This is the body of a stackable fibre splice tray. Datum: centre of its underside, x lengthwise, y rearward, z up.

- Room: 145 x 105 mm. Two M3 screws at x ±21, y 0, hold the tray on spacers 3 mm high or more.
- A 140 x 90 mm cover rests at z 9.5. Its pins, 2.4 mm with flats at 1.9 mm, lie at y 47.8, z 9.5, x ±(43.8 to 48), and must enter only at 45° open.
- The cover's latch, 10 mm wide, fills y -45.1 to -49 down to z 2. Its barb reaches y -49.7 at z 7.5.
- An identical tray can replace the cover, opening at 25 N or less.
- Two removable splice holders, 42 x 29 mm with 1 mm floors, sit at y ±22, one turned half round. Each has 3.5 x 5 mm eyes 17.6 mm either side of its centre.
- Coil fibre at 30 mm radius or more. Anchor cables at the corners with 2.5 mm ties.
- 50,000 a year.

Snap joints, fibre guides and screw bosses in one piece, 50,000 times a year, mean injection moulding. ABS is stiff enough for a 1.5 mm floor and springs enough for the snaps.

The seats' mouths are 1.75 mm wide, so the pins' flats snap through at 45° and the pins are locked in with the cover shut or upright. The same pins stand behind the floor's rear edge, and a front hook laps the lower tray's ledge by 0.54 mm. That lets a tray replace the cover. The loop's bar stands at y -49.2, which gives the latch a 0.5 mm lap.

Guides of 33 mm radius stand inside the coil's turns, and fourteen tabs hold fibre down. Each tab has a window below it, so that mould steel can form its underside.

Rigid clips hook over the holders' floors after a 0.9 mm slide. A pawl on a slit tongue then blocks the way back. Paired slots at each corner take the ties.

The part in FreeCAD (millimetres):

```python
"""Base."""

from math import atan2, cos, degrees, radians, sin, sqrt, tan
import FreeCAD as App
import Part
from FreeCAD import Vector

LENGTH, WIDTH, CORNER_R = 140, 90, 10
FLOOR, WALL = 1.5, 1.4
HEIGHT = 9.5  # to the wall tops, and the pitch of a stack
LONG_WALL, END_WALL = 96, 42
DRAFT, RIB_DRAFT = 1, 0.5
SHUT_OFF, WINDOW_MARGIN = 3, 0.5  # windows are wider than their tabs, for the draft of the cores
GUIDE_X, GUIDE_R, GUIDE_ANGLE = 23.5, 33, 37  # keeps the stored loop over R30; the turns out of the two inner lanes are R27 and R29
VEE_TIP = 34
VEE = [(VEE_TIP, 1.8), (25.5, 4.4), (25, 3), (32.8, 0.6)]  # one arm of the crossover wall
BOSS_PITCH, BOSS_D, BOSS_TOP = 42, 6.5, 4.5
SCREW_HOLE = 3.4  # M3 clearance, ISO 273 medium
TIE_X, TIE_Y, TIE_PITCH = 63.5, 31.5, 8
TIE_SLOT = (5.5, 3.5)  # for 2.5 mm cable ties
TAB_THICK, TAB_R = 1.2, 3
SIDE_TAB, SIDE_TAB_X = (15.5, 6.5), 35.5
END_TAB, END_TAB_Y = (12.5, 7.5), 17
GUIDE_TAB, GUIDE_TAB_ANGLE, GUIDE_TAB_ROOT = (11, 7), 30, 31.4
VEE_TAB = (8, 4.5)
HINGE_Y, PIN_D, END_PLAY = 47.8, 2.4, 0.2
PIN_FLATS = 1.9  # the flats pass the mouth only with the lid at the mouth's angle; at other angles the pin is locked in
PIN_PLAY = 0.2  # the lid swings freely: it falls shut or, past upright, back
SEAT_X, SEAT_R = 44, 2.5
SEAT_SHIFT = 0.1  # the seat is thickest behind and under the pin, where it bends most
SEAT_TAPER = 2  # an opened tray's seats stop on the roots of the pins below, not on their tips
MOUTH, MOUTH_ANGLE, MOUTH_FLARE = 1.75, 45, 15  # the flats snap through
LUG_X, LUG_TAIL, LUG_R = 41, 1.4, 1.2
LATCH_W = 10
LATCH_PLAY = 0.1  # the front wall backs the inner leg, and so keeps the barb under the bar whatever the hinge's play
LOOP_W, LOOP_OUT, LOOP_BAR, LEDGE = 14, 5.7, 1.5, 1.5
LOOP_IN = 11  # the wall's opening is this wide too, not 14, so that the loop's arms stand on the wall
LOOP_ROOT = 3.5  # the loop's arms deepen toward the wall, to bear a finger
SWELL, SWELL_W, SWELL_RAMP = 0.7, 20, 5  # the walls thicken gently behind the loop and at the hinge seats
HOOK_DROP, HOOK_THICK, HOOK_BARB = 3, 1.4, 0.75  # laps the ledge of the tray below by 0.5
HOLDER_Y = 22
HOLDER_FLOOR = 1
SLIT = 1
EYE_X, EYE = 17.6, (3.5, 5)
HEAD, LEAD_IN, FINGER_WINDOW = 1.1, 0.55, 2
CLIP_PLAY = 0.1
CLIP_X, CLIP = 16.1, (1.5, 1.2, 0.8, FLOOR + HOLDER_FLOOR + CLIP_PLAY)
SHOULDER_H = 0.8  # each clip's shoulders fill the eye's width and keep its head between two lanes
TONGUE_ROOT, TONGUE_W, PAWL_L, PAWL_H = 31, 1.8, 0.9, 0.6
FRONT, REAR = -WIDTH / 2, WIDTH / 2
TONGUE_TIP = CLIP_X + CLIP[1] + SLIT
SIDES = (1, -1)
ORIGIN, X, Z = Vector(0, 0, 0), Vector(1, 0, 0), Vector(0, 0, 1)


def at(x, y, angle=0):
    """A place on the floor plan, turned about z."""
    return App.Placement(Vector(x, y, 0), App.Rotation(Z, angle))


def both_ends(places):
    """The places, and the same turned half round about the middle."""
    return [at(0, 0, turn) * place for turn in (0, 180) for place in places]


TABS = [
    (SIDE_TAB, both_ends([at(s * SIDE_TAB_X, FRONT + WALL, 90) for s in SIDES])),
    (END_TAB, both_ends([at(WALL - LENGTH / 2, s * END_TAB_Y) for s in SIDES])),
    (GUIDE_TAB, both_ends([at(-GUIDE_X, 0, s * GUIDE_TAB_ANGLE) * at(-GUIDE_TAB_ROOT, 0) for s in SIDES])),
    (VEE_TAB, both_ends([at(VEE_TIP, 0)])),
]
CLIPS = both_ends([at(x, -HOLDER_Y, 180) for x in (CLIP_X, CLIP_X - 2 * EYE_X)])
TONGUES = both_ends([at(TONGUE_TIP, -HOLDER_Y)])
BOSSES = [(s * BOSS_PITCH / 2, 0) for s in SIDES]


def placed(part, places):
    """Copies of the part at each of the places."""
    copies = []
    for place in places:
        copy = part.copy()
        copy.Placement = place * part.Placement
        copies.append(copy)
    return copies


def block(start, end, width, bottom, height):
    """A box along x, centred on y = 0."""
    return Part.makeBox(end - start, width, height, Vector(start, -width / 2, bottom))


def strip(start, end, width):
    """The corners of a strip along x, counter-clockwise."""
    return [(start, -width / 2), (end, -width / 2), (end, width / 2), (start, width / 2)]


def across(points, width):
    """A prism along x, centred on x = 0, from its outline in y and z."""
    outline = [Vector(-width / 2, y, z) for y, z in points + points[:1]]
    return Part.Face(Part.makePolygon(outline)).extrude(Vector(width, 0, 0))


def drafted(points, height, draft, radii=None):
    """A prism on a counter-clockwise outline that narrows upward; its inner corners open into cones."""
    inset, up = height * tan(radians(draft)), Vector(0, 0, height)
    points = [Vector(x, y, 0) for x, y in points]
    normals = [Z.cross(b - a).normalize() for a, b in zip(points, points[1:] + points[:1])]
    corners = []
    for i, (point, radius) in enumerate(zip(points, radii or [0] * len(points))):
        before, after = normals[i - 1], normals[i]
        miter = (before + after) * (1 / (1 + before.dot(after)))
        turn = degrees(atan2(before.cross(after).z, before.dot(after)))
        centre = point + miter * radius
        is_round = radius > 0 or turn < 0
        if is_round:
            spokes = (before, (before + after).normalize(), after)
            low = [centre - n * radius for n in spokes]
            high = [centre + up + n * (inset - radius) for n in spokes]
        else:
            low, high = [point] * 3, [point + up + miter * inset] * 3
        corners.append((low, high, centre, turn, radius, is_round))

    sides, bottom, top = [], [], []
    for corner, following in zip(corners, corners[1:] + corners[:1]):
        low, high, centre, turn, radius, is_round = corner
        if is_round:
            slope = Part.LineSegment(low[0], high[0]).toShape()
            sides.append(slope.revolve(centre, Vector(0, 0, turn), abs(turn)))
            top.append(Part.Arc(*high).toShape())
            if radius > 0:
                bottom.append(Part.Arc(*low).toShape())
        a, b, c, d = low[2], following[0][0], following[1][0], high[2]
        sides.append(Part.Face(Part.makePolygon([a, b, c, d, a])))
        bottom.append(Part.LineSegment(a, b).toShape())
        top.append(Part.LineSegment(d, c).toShape())
    ends = [Part.Face(Part.Wire(edges)) for edges in (bottom, top)]
    return Part.Solid(Part.Shell(sides + ends))


def guide_wall():
    """The curved guide wall at one end."""
    inner = GUIDE_R - WALL
    c, s = cos(radians(GUIDE_ANGLE)), sin(radians(GUIDE_ANGLE))
    height = HEIGHT - FLOOR
    inset = height * tan(radians(DRAFT))
    section = Part.Face(Part.makePolygon([
        Vector(inner, 0, 0), Vector(GUIDE_R, 0, 0), Vector(GUIDE_R - inset, 0, height),
        Vector(inner + inset, 0, height), Vector(inner, 0, 0),
    ]))
    section.rotate(ORIGIN, Z, -45)
    ring = section.revolve(ORIGIN, Z, 90)
    reach = 2 * GUIDE_R
    sector = drafted([(0, 0), (reach * c, -reach * s), (reach * c, reach * s)], height, DRAFT)
    return ring.common(sector).translated(Vector(GUIDE_X, 0, FLOOR))


def tab(length, width):
    """A fibre tab, with the root that thickens the wall under it."""
    root = block(-WALL / 2, WALL / 2, width, 0, HEIGHT)
    plate = block(-WALL / 2, length, width, HEIGHT - TAB_THICK, TAB_THICK)
    far = [e for e in plate.Edges if e.BoundBox.XMin > length - 0.01 and e.BoundBox.ZLength > TAB_THICK / 2]
    return plate.makeFillet(min(TAB_R, 0.4 * width), far).fuse(root)


def tab_window(length, width):
    """The room under a tab, open through the floor."""
    width += 2 * WINDOW_MARGIN
    radius = min(TAB_R + WINDOW_MARGIN, 0.4 * width)
    outline = strip(0, length + WINDOW_MARGIN, width)
    return drafted(outline, HEIGHT - TAB_THICK, SHUT_OFF, (0, radius, radius, 0))


def finger(width, thick, barb, neck):
    """An upright barbed finger, before its window undercuts the head."""
    nose = barb + neck * (tan(radians(SHUT_OFF)) + tan(radians(RIB_DRAFT)))
    body = drafted(strip(-thick, nose, width), neck + HEAD, RIB_DRAFT)
    tip = [e for e in body.Edges if e.BoundBox.ZMin > neck + HEAD - 0.01 and e.BoundBox.XMin > 0]
    return body.makeChamfer(LEAD_IN, tip)


def finger_window(width, neck):
    """The room under a finger's head, open through the floor."""
    return drafted(strip(0, FINGER_WINDOW, width + 2 * WINDOW_MARGIN), neck, SHUT_OFF)


def hinge_lugs(thick):
    """Two gusseted lugs with outward pins, alike on lid and base, so that either fits the seats."""
    out, tail = SEAT_X - END_PLAY, HINGE_Y + LUG_TAIL
    length = LONG_WALL / 2 - LUG_X
    pin = Part.makeCylinder(PIN_D / 2, length, Vector(LUG_X, HINGE_Y, 0), X).common(
        Part.makeBox(length, 2 * PIN_D, PIN_FLATS, Vector(LUG_X, HINGE_Y - PIN_D, -PIN_FLATS / 2))
    )
    outline = [
        (LUG_X - (HINGE_Y - REAR), REAR), (out, REAR), (out, tail), (LUG_X, tail), (LUG_X, HINGE_Y),
    ]
    lug = Part.Face(Part.makePolygon([Vector(x, y, 0) for x, y in outline + outline[:1]])).extrude(
        Vector(0, 0, thick)
    )
    top = [e for e in lug.Edges if e.BoundBox.YMin > tail - 0.01 and e.BoundBox.ZMin > thick - 0.01]
    lug = lug.makeFillet(LUG_R, top).fuse(pin)
    return [lug, lug.mirror(ORIGIN, X)]


def seat_outline(x, inset):
    """The outline of a hinge seat and its foot at x, drawn in by the inset."""
    foot, r = HINGE_Y - REAR + WALL / 2, SEAT_R - inset

    def point(y, z):
        return Vector(x, HINGE_Y + SEAT_SHIFT + y, HEIGHT - SEAT_SHIFT + z)

    start, under = point(inset - foot, -r), point(0, -r)
    behind, front = point(r * sqrt(0.5), r * sqrt(0.5)), point(-sqrt(r**2 - inset**2), -inset)
    last = point(inset - foot, -inset)
    return Part.Wire([
        Part.LineSegment(start, under).toShape(),
        Part.Arc(under, behind, front).toShape(),
        Part.LineSegment(front, last).toShape(),
        Part.LineSegment(last, start).toShape(),
    ])


def hinge_seats():
    """Two C-shaped seats behind the ends of the rear wall, each with a flared mouth."""
    width, bore = LONG_WALL / 2 - SEAT_X, (PIN_D + PIN_PLAY) / 2
    lip, wide = sqrt(bore**2 - (MOUTH / 2) ** 2), MOUTH / 2 + SEAT_R * tan(radians(MOUTH_FLARE))
    centre = Vector(SEAT_X, HINGE_Y, HEIGHT)
    flare = [
        centre + Vector(0, y, z)
        for y, z in [(lip, -MOUTH / 2), (lip + SEAT_R, -wide), (lip + SEAT_R, wide), (lip, MOUTH / 2)]
    ]
    mouth = Part.Face(Part.Wire(
        [Part.LineSegment(a, b).toShape() for a, b in zip(flare, flare[1:])]
        + [Part.Arc(flare[3], centre + Vector(0, -bore, 0), flare[0]).toShape()]
    ))
    mouth.rotate(centre, X, 180 - MOUTH_ANGLE)
    seat = Part.makeLoft(
        [seat_outline(SEAT_X, 0), seat_outline(SEAT_X + width, width * tan(radians(SEAT_TAPER)))], True, True
    )
    seat = seat.cut(mouth.extrude(Vector(width, 0, 0)))
    return [seat, seat.mirror(ORIGIN, X)]


def latch_loop():
    """The loop on the front wall that the lid's latch snaps into."""
    root, tip = FRONT + WALL / 2, FRONT - LOOP_OUT
    opening = Part.makeBox(LOOP_IN, LOOP_OUT, HEIGHT, Vector(-LOOP_IN / 2, tip + LOOP_BAR, 0))
    return across([
        (root, HEIGHT), (tip, HEIGHT), (tip, HEIGHT - LEDGE), (tip + LOOP_BAR, HEIGHT - LEDGE),
        (FRONT, HEIGHT - LOOP_ROOT), (root, HEIGHT - LOOP_ROOT),
    ], LOOP_W).cut(opening)


base = block(-LENGTH / 2, LENGTH / 2, WIDTH, 0, FLOOR)
base = base.makeFillet(CORNER_R, [e for e in base.Edges if e.BoundBox.ZLength > FLOOR / 2])

# Outer walls, fibre guides and crossover walls
end, half = LONG_WALL / 2, SWELL_W / 2
inside = FRONT + WALL
front_wall = [
    (-end, FRONT), (end, FRONT), (end, inside), (half + SWELL_RAMP, inside), (half, inside + SWELL),
    (-half, inside + SWELL), (-half - SWELL_RAMP, inside), (-end, inside),
]
inside = REAR - WALL
rear_wall = [
    (-end, inside - SWELL), (-SEAT_X, inside - SWELL), (-SEAT_X + SWELL_RAMP, inside),
    (SEAT_X - SWELL_RAMP, inside), (SEAT_X, inside - SWELL), (end, inside - SWELL), (end, REAR), (-end, REAR),
]
end_walls = [strip(x - WALL / 2, x + WALL / 2, END_WALL) for x in [s * (LENGTH - WALL) / 2 for s in SIDES]]
outer_walls = [
    drafted(outline, HEIGHT - FLOOR, DRAFT).translated(Vector(0, 0, FLOOR))
    for outline in [front_wall, rear_wall] + end_walls
]
crossover_wall = drafted(VEE + [(x, -y) for x, y in reversed(VEE)], HEIGHT - FLOOR, DRAFT).translated(
    Vector(0, 0, FLOOR)
)
base = base.fuse(outer_walls)
base = base.fuse(placed(guide_wall(), both_ends([at(0, 0)])))
base = base.fuse(placed(crossover_wall, both_ends([at(0, 0)])))

# The clips' shoulders, and the pawls
shoulder = block(-CLIP[1], 0, EYE[1] - 2 * CLIP_PLAY, FLOOR, SHOULDER_H)
pawl = block(0, PAWL_L, TONGUE_W, FLOOR, PAWL_H)
base = base.fuse(placed(shoulder, CLIPS)).fuse(placed(pawl, TONGUES))

# Tabs and holder clips, each over its window
for size, places in TABS:
    base = base.fuse(placed(tab(*size), places))
base = base.fuse(placed(finger(*CLIP), CLIPS))
for size, places in TABS:
    base = base.cut(placed(tab_window(*size), places))
base = base.cut(placed(finger_window(CLIP[0], CLIP[3]), CLIPS))

# Mounting bosses
boss_height = BOSS_TOP - FLOOR
boss = Part.makeCone(
    BOSS_D / 2, BOSS_D / 2 - boss_height * tan(radians(DRAFT)), boss_height, Vector(0, 0, FLOOR)
)
screw_hole = Part.makeCone(SCREW_HOLE / 2, SCREW_HOLE / 2 + BOSS_TOP * tan(radians(DRAFT)), BOSS_TOP)
boss_places = [at(x, y) for x, y in BOSSES]
base = base.fuse(placed(boss, boss_places)).cut(placed(screw_hole, boss_places))

# Tie slots, and the slits that free the pawls' tongues
tie_slots = placed(
    block(-TIE_SLOT[0] / 2, TIE_SLOT[0] / 2, TIE_SLOT[1], 0, FLOOR),
    [at(i * TIE_X, j * TIE_Y + k * TIE_PITCH / 2) for i in SIDES for j in SIDES for k in SIDES],
)
tongue_length = TONGUE_ROOT - TONGUE_TIP
tongue = block(0, tongue_length, TONGUE_W, 0, FLOOR)
slits = block(-SLIT, tongue_length, TONGUE_W + 2 * SLIT, 0, FLOOR).cut(tongue)
base = base.cut(tie_slots).cut(placed(slits, TONGUES))

# The opening that leaves a ledge for the hook of the tray above
base = base.cut(
    Part.makeBox(
        LOOP_IN, 2 * (WALL + SWELL), HEIGHT - FLOOR - LEDGE, Vector(-LOOP_IN / 2, FRONT - WALL - SWELL, FLOOR)
    )
)

# Stacking hook: sloped both ways, so that it pulls off by hand
back = FRONT - LATCH_PLAY
hook = across([
    (FRONT, FLOOR), (back - HOOK_THICK, FLOOR), (back - HOOK_THICK, -HOOK_DROP), (back, -HOOK_DROP),
    (back + HOOK_BARB, -LEDGE - HOOK_BARB + LATCH_PLAY), (back, -LEDGE + LATCH_PLAY), (back, 0), (FRONT, 0),
], LATCH_W)

result = base.fuse(hook).fuse(latch_loop()).fuse(hinge_seats()).fuse(hinge_lugs(FLOOR)).removeSplitter()
Part.show(result)
```
